This panel closes part of a forklift's rounded tail and is lifted off by one fitter to reach the motors. Positions are arc lengths from the middle of the tail, on a radius of 1,500, and heights from the floor.

- Fixed panels end at 485 on the near side and 133 on the far side. They are 6 thick, with their outer faces 3 inside that radius; this panel must continue their surface.
- It stands on the frame at height 280; the near neighbour ends at 1,165.
- Its inner face carries three hanging lugs, 40 wide: near 400 and far 100 at height 280, and near 460 at height 950.
- A plastic cover inside it fills the rest of the opening. It is held at near 150 and far 20, height 335, and at near 425, height 720.
- A fan grille 120 across, at near 40, height 630, must stay free.
- Knocks from passing traffic; 300 a year.

Matching the neighbours settles the section: 6 mm S235, outer radius 1,497. The whole panel lies within the tail's single arc, so a laser-cut blank needs only one rolling radius.

Its edges stop at 483 and 131, which leaves seams of 2 to both neighbours. The shape is an L. A strip 80 high runs along the frame under the fan, and a tapering limb climbs the near edge to 1,135. The opening between them leaves the grille free and is closed by the lighter plastic cover. What remains weighs about 6.6 kg, which one person can lift.

At height 950 the limb is still about 50 wide, enough for the upper 40 mm lug. The cover's three M6 screws thread straight into the 6 mm plate, so panel and cover come off together. All cut edges are broken 0.3, since this panel is carried by them.

The model, in FreeCAD:

```python
"""Rear panel."""

import math

import FreeCAD as App
import Part
from FreeCAD import Vector

TAIL_R = 1500  # the plan: tail arc
DECK_Z = 280
SILL_Z = 360
PANEL_T = 6
PANEL_INSET = 3
EDGE_BREAK = 0.3  # the chamfer on cut edges that a hand meets
NEAR_SEAM, FAR_SEAM, SEAM_GAP = -485, 133, 2
MAST_TOP = 3000

REAR_COVER_D = 6
REAR_COVER_FIX = [(-150, 335), (20, 335), (-425, 720)]  # girth and height of each screw


def girth(s, z, inset=0):
    """The place on the body's skin at that girth and height, and the way inward."""
    angle = s / TAIL_R
    inward = Vector(math.cos(angle), -math.sin(angle), 0)
    spot = Vector(TAIL_R * (1 - math.cos(angle)), TAIL_R * math.sin(angle), z)
    return spot + inward * inset, inward


def outline(points):
    """The edges through corners (a, b) or (a, b, radius), in order."""
    bends = []
    for i, (a, b, *radius) in enumerate(points):
        corner = Vector(a, b, 0)
        if not radius:
            bends.append([corner])
            continue
        r = radius[0]
        before = (Vector(*points[i - 1][:2]) - corner).normalize()
        after = (Vector(*points[(i + 1) % len(points)][:2]) - corner).normalize()
        middle = (before + after).normalize()
        half = before.getAngle(after) / 2
        trim = r / math.tan(half)
        bends.append([corner + before * trim, corner + middle * (r / math.sin(half) - r), corner + after * trim])

    edges = []
    for bend, following in zip(bends, bends[1:] + bends[:1]):
        if len(bend) == 3:
            edges.append(Part.Arc(*bend).toShape())
        edges.append(Part.LineSegment(bend[-1], following[0]).toShape())
    return edges


def fan(blank):
    """A solid whose sides run from the tail's axis through the blank's edges, square to the skin."""
    rims = []
    for reach in (0.3 * TAIL_R, 1.1 * TAIL_R):
        edges = []
        for edge in blank:
            box = edge.BoundBox
            steps = 1 if min(box.XLength, box.YLength) < 1e-4 else 12
            spots = [Vector(TAIL_R - reach, reach * math.tan(p.x / TAIL_R), p.y) for p in edge.discretize(steps + 1)]
            if steps == 1:
                edges.append(Part.LineSegment(*spots).toShape())
            else:
                curve = Part.BSplineCurve()
                curve.interpolate(Points=spots, Parameters=[float(k) for k in range(steps + 1)])
                edges.append(curve.toShape())
        rims.append(Part.Wire(edges))
    return Part.makeLoft(rims, True, True)


def rolled(points, inset, t):
    """Sheet rolled to the body's plan, from corners (girth, z); its cut faces stand square to it."""
    axis = Vector(TAIL_R, 0, 0)
    drum = Part.makeCylinder(TAIL_R - inset, MAST_TOP, axis).cut(Part.makeCylinder(TAIL_R - inset - t, MAST_TOP, axis))
    return drum.common(fan(outline(points))).Solids[0]


def sheet_rims(part):
    """The edges between a sheet's two sides and its cut faces."""
    sides = sorted(part.Faces, key=lambda face: face.Area)[-2:]
    return [e for face in sides for e in face.Edges]


left, right = FAR_SEAM - SEAM_GAP, NEAR_SEAM + SEAM_GAP
panel = rolled([(left, DECK_Z), (left, SILL_Z), (-225, SILL_Z, 70), (-395, 800, 2000), (right + 6, 1135), (right, 1135), (right, DECK_Z)], PANEL_INSET, PANEL_T)
panel = panel.makeChamfer(EDGE_BREAK, sheet_rims(panel))

# Tapped holes through the sheet
for s, z in REAR_COVER_FIX:
    spot, inward = girth(s, z, PANEL_INSET - 0.1)
    panel = panel.cut(Part.makeCylinder(REAR_COVER_D / 2, PANEL_T + 0.2, spot, inward))

result = panel
Part.show(result)
```
